The nose of a rover's electronics body needs a wall that holds a stereo camera, lets cooling air out, and carries the front edge of the payload mount (70 N). One a year, for a dusty desert.

From the wall's middle, x to the right and z up:

- Height 76 mm; 424.7 mm between the corners along the inner face, but only 421.0 mm between the square ends of the corner walls, 4.5 mm behind the outer face.
- Floor screws M3 from below at x = ±50 and ±160.
- Deck screws M3 from above at x = ±185, payload screws M4 at x = ±95; all edge threads 10 mm deep.
- Corner brackets on the inner face: M4 threads at x = ±192.4, z = ±10.
- Camera centre at x = 100, z = 1. Its M4 screws sit 45 mm to each side. Its frame's four screws sit at ±66 and ±21 from that centre and need 4.5 mm holes. Its lead passes inward behind it.
- Air leaves through a foam mat, 182 × 68 mm, stuck inside at x = -90.
- Keep it light.

Edge threads up to M4 call for 6.35 mm plate, here 6061-T6, laser-cut, milled on the inner face for its pockets, and then drilled and tapped in a jig. The wall is 420.3 mm long, which leaves 0.3 mm free at each end, where the corner walls come closest.

A triangular opening, 72 mm wide and 42 mm high, lies on each side. The left one gives about 15 cm² for air, under the mat. The right one sits behind the camera and passes its lead. Five 5.5 mm holes near the middle also lie under the mat, and each end has a notch 8 mm deep.

Solid plate would be heavy, so three pockets in the hidden inner face go down to 1.6 mm. They are 46 mm high, which leaves 15 mm strips above and below for threads drilled up to 12.1 mm. The right-hand pocket is 76 mm wide, to stay between the camera's screws, 90 mm apart.

The model, in build123d:

```python
"""Front wall, lying on its outer face: x to the rover's right, y up (the brief's z), z into the body."""

import math
from build123d import *

THICK = 6.35
PLASTIC = 3
POCKET_FLOOR, POCKET_R, POCKET_H = 1.6, 7, 46  # pockets in the hidden faces of the thick plates
CLEAR = {3: 3.4, 4: 4.5, 5: 5.5, 6: 6.6, 8: 8.4, 10: 10.5}  # clearance holes
PITCH = {3: 0.5, 4: 0.7, 5: 0.8, 6: 1, 8: 1.25, 10: 1.5}
WHEEL_R, AXLE_Y, PIVOT_Z, LEG_ANGLE = 140, 334, 302, 41
KNEE_Y = AXLE_Y - (PIVOT_Z - WHEEL_R) / math.tan(math.radians(LEG_ANGLE))
ROCKER_DROP = 15
ROCKER_LIFT = 16.8
PIVOT_BOLT_R = 33
STOP_D = 18
BUFFER_H = 6
CHANNEL_W = 75
CHANNEL_WALL = 6
CHANNEL_PITCH = (36, 22)
STOP_DOWN, STOP_UP = (math.sin(math.radians(angle)) for angle in (ROCKER_DROP, ROCKER_LIFT))
STOP_R = (CHANNEL_W - 2 * (CHANNEL_WALL + BUFFER_H) - STOP_D) / (STOP_DOWN + STOP_UP)
CHANNEL_Z = PIVOT_Z + STOP_R * (STOP_UP - STOP_DOWN) / 2
SIDE, NOSE, TAIL, CORNER, BELLY, WALL_H = 290, 290, -318, 75, 270, 76
TOP, MID_Z, MID_Y = BELLY + WALL_H, BELLY + WALL_H / 2, (NOSE + TAIL) / 2
DECK = TOP + PLASTIC
MITRE = THICK * math.tan(math.radians(22.5))
FINGER_GAP, NOTCH = 2.2, 22
WING_HOLE = 20
WING_PITCH = 20
BULKHEADS_Y = (88, -185)
WINDOW_PITCH = 104
EDGE_X, EDGE_NOSE, EDGE_TAIL = SIDE - THICK / 2, NOSE - THICK / 2, TAIL + THICK / 2
VENT_X = 100
CAMERA_Z = 309
NOSE_HOLES = [(-10, 25), (-36, 25), (-16, -2), (-9, -12), (-23, -12)]
ARM_SCREW_X = 95
GUIDE_X = 87
GUIDE_PITCH = 44
POST_X = 121
CLAMP_GAP = 0.8
EAR_T = 9
BRACE_T = 14
DOME_SCREW_X = 90
OUTER_STAY_X, REAR_STAY_X = 230, 152


def polar(r, angle):
    return r * math.cos(math.radians(angle)), r * math.sin(math.radians(angle))


def circle_of(r, count, start=0):
    return [polar(r, start + k * 360 / count) for k in range(count)]


def corners_of(w, h):
    return [(x * w / 2, y * h / 2) for x in (-1, 1) for y in (-1, 1)]


def outline(points, radius=0, plane=Plane.XY):
    with BuildSketch(plane, mode=Mode.PRIVATE) as shape:
        Polygon(*points, align=None)
        if radius:
            fillet(shape.vertices(), radius)
    return shape.sketch


def rod(at, way, d, length, mode=Mode.ADD):
    with Locations(Plane(origin=at, z_dir=way).location):
        Cylinder(d / 2, length, align=(Align.CENTER, Align.CENTER, Align.MIN), mode=mode)


def bore(at, way, d, depth):
    rod(at, way, d, depth, Mode.SUBTRACT)


def holes(points, d):
    with Locations(*points):
        Cylinder(d / 2, 400, mode=Mode.SUBTRACT)


def pockets(sizes):
    """Lightens a thick plate from its upper face: (x, y, length, width) of each pocket."""
    with BuildSketch(Plane.XY.offset(POCKET_FLOOR), mode=Mode.PRIVATE) as plan:
        for x, y, w, h in sizes:
            with Locations((x, y)):
                RectangleRounded(w, h, POCKET_R)
    extrude(plan.sketch, THICK, dir=UP, mode=Mode.SUBTRACT)


def tapped(at, way, d, depth):
    """A blind thread, drilled three pitches deeper."""
    bore(at, way, d, depth)
    bore(at, way, d - PITCH[d], depth + 3 * PITCH[d])


UP = (0, 0, 1)
FORE = (0, 1, 0)
AFT = (0, -1, 0)
CHANNEL_SCREWS = corners_of(*CHANNEL_PITCH)
PIVOT_BOLTS = circle_of(PIVOT_BOLT_R, 4, 45)
END_LENGTH = 2 * (SIDE - CORNER - MITRE)  # inside faces, corner to corner
SIDE_LENGTH = NOSE - TAIL - 2 * (CORNER + MITRE)
EDGE_DEPTH = 10
END_SCREWS_X, SIDE_SCREWS_Y, BULKHEAD_SCREWS_X = (-160, -50, 50, 160), (-100, 15), [WINDOW_PITCH * (k + 0.5) for k in range(-2, 2)]
LID_SCREWS_Y, FRONT_DECK_Y, NOSE_DECK_X, BULKHEAD_DECK_X, TAIL_DECK_X = (-90, 0), (105, 195), (-185, 185), (-190, 190), (-45, 45)
FLOOR_SCREWS = ([(x, y) for x in END_SCREWS_X for y in (EDGE_NOSE, EDGE_TAIL)] + [(x, y) for x in (-EDGE_X, EDGE_X) for y in SIDE_SCREWS_Y + (200,)]
                + [(x, y) for x in BULKHEAD_SCREWS_X for y in BULKHEADS_Y])
SILL_SCREWS = [(x, y) for x in (-EDGE_X, EDGE_X) for y in LID_SCREWS_Y]
FRONT_DECK_SCREWS = [(x, y) for x in (-EDGE_X, EDGE_X) for y in FRONT_DECK_Y] + [(x, EDGE_NOSE) for x in NOSE_DECK_X] + [(x, BULKHEADS_Y[0]) for x in BULKHEAD_DECK_X]
REAR_DECK_SCREWS = [(x, EDGE_TAIL) for x in TAIL_DECK_X] + [(x, -232) for x in (-EDGE_X, EDGE_X)]
ARM_SCREWS = [(x, y) for x in (-ARM_SCREW_X, ARM_SCREW_X) for y in (EDGE_NOSE, BULKHEADS_Y[0])]
BRACE_X = POST_X + CLAMP_GAP + EAR_T
BRACE_SCREWS = [(s * (BRACE_X + BRACE_T / 2), BULKHEADS_Y[1]) for s in (-1, 1)]
DOME_SCREWS = [(x, BULKHEADS_Y[1]) for x in (-DOME_SCREW_X, DOME_SCREW_X)]
STAY_EYES = [(s * x, y) for s in (-1, 1) for x, y in ((OUTER_STAY_X, BULKHEADS_Y[1]), (REAR_STAY_X, EDGE_TAIL))]
TOP_M3, TOP_M4 = FRONT_DECK_SCREWS + REAR_DECK_SCREWS + DOME_SCREWS, ARM_SCREWS + BRACE_SCREWS + STAY_EYES
NOSE_CAMERA_SCREWS, NOSE_FRAME_SCREWS = (-45, 45), [(x, z) for x in (-66, 66) for z in (-21, 21)]


def edge_threads(across, value, origin=0):
    """The threads in the long edges of the wall whose middle lies at x or y = value: (place along it, height over its middle, size)."""
    k = "xy".index(across)
    rows = ((FLOOR_SCREWS, BELLY, 3), (TOP_M3, TOP, 3), (TOP_M4, TOP, 4), (SILL_SCREWS, DECK, 3))
    return [(p[1 - k] - origin, z - MID_Z, d) for points, z, d in rows for p in points if abs(p[k] - value) < 0.01]


def wing_holes(length):
    return [(s * (length / 2 - WING_HOLE), z) for s in (-1, 1) for z in (-WING_PITCH / 2, WING_PITCH / 2)]


WALL_THREADS = {
    "front": (edge_threads("y", EDGE_NOSE), [(*p, 4) for p in wing_holes(END_LENGTH)]),
    "rear": (edge_threads("y", EDGE_TAIL), [(*p, 4) for p in wing_holes(END_LENGTH) + [(x, z) for x in (-GUIDE_X, GUIDE_X) for z in (-GUIDE_PITCH / 2, GUIDE_PITCH / 2)]]),
    "side": (edge_threads("x", EDGE_X, MID_Y), [(*p, 4) for p in wing_holes(SIDE_LENGTH)]
             + [(KNEE_Y - MID_Y + y, PIVOT_Z - MID_Z + z, 6) for y, z in PIVOT_BOLTS] + [(BULKHEADS_Y[0] - MID_Y + y, CHANNEL_Z - MID_Z + z, 5) for z, y in CHANNEL_SCREWS]),
    "front bulkhead": (edge_threads("y", BULKHEADS_Y[0]), []),
    "rear bulkhead": (edge_threads("y", BULKHEADS_Y[1]), [])}
WALL_POCKETS = {
    "front": [(-109, 0, 132, POCKET_H), (15, 0, 24, POCKET_H), (VENT_X, 0, 76, POCKET_H)],
    "rear": [(x, 0, 34, POCKET_H) for x in (-163, 163)],
    "side": [(-39.5, 0, 249, POCKET_H)],
    "corner": [(s * x, y, w, h) for s in (-1, 1) for x, y, w, h in ((21.5, 0, 31, 68), (35, -24.5, 28, 19), (35, 24.5, 28, 19))]}


def wall_blank(length, notch=8):
    """A wall with a notch in each end and rounded corners, lying flat."""
    end = [(length / 2 - x, y / 2) for x, y in ((0, -WALL_H), (0, -NOTCH), (notch, -NOTCH), (notch, NOTCH), (0, NOTCH), (0, WALL_H))]
    extrude(outline(end + [(-x, -y) for x, y in end], 1), THICK)


def wall_threads(name):
    edges, faces = WALL_THREADS[name]
    for x, y, d in edges:
        tapped((x, y, THICK / 2), AFT if y > 0 else FORE, d, EDGE_DEPTH)
    for x, y, d in faces:
        holes([(x, y)], d)


with BuildPart() as wall:
    wall_blank(END_LENGTH - 2 * FINGER_GAP)
    for x in (-VENT_X, VENT_X):
        extrude(outline([(x - 36, -22), (x + 36, -22), (x, 20)], 3), THICK, mode=Mode.SUBTRACT)
    holes([(VENT_X + x, CAMERA_Z - MID_Z) for x in NOSE_CAMERA_SCREWS], CLEAR[4])
    holes([(VENT_X + x, CAMERA_Z - MID_Z + z) for x, z in NOSE_FRAME_SCREWS], CLEAR[4])
    holes(NOSE_HOLES, CLEAR[5])
    wall_threads("front")
    pockets(WALL_POCKETS["front"])

result = wall.part
```
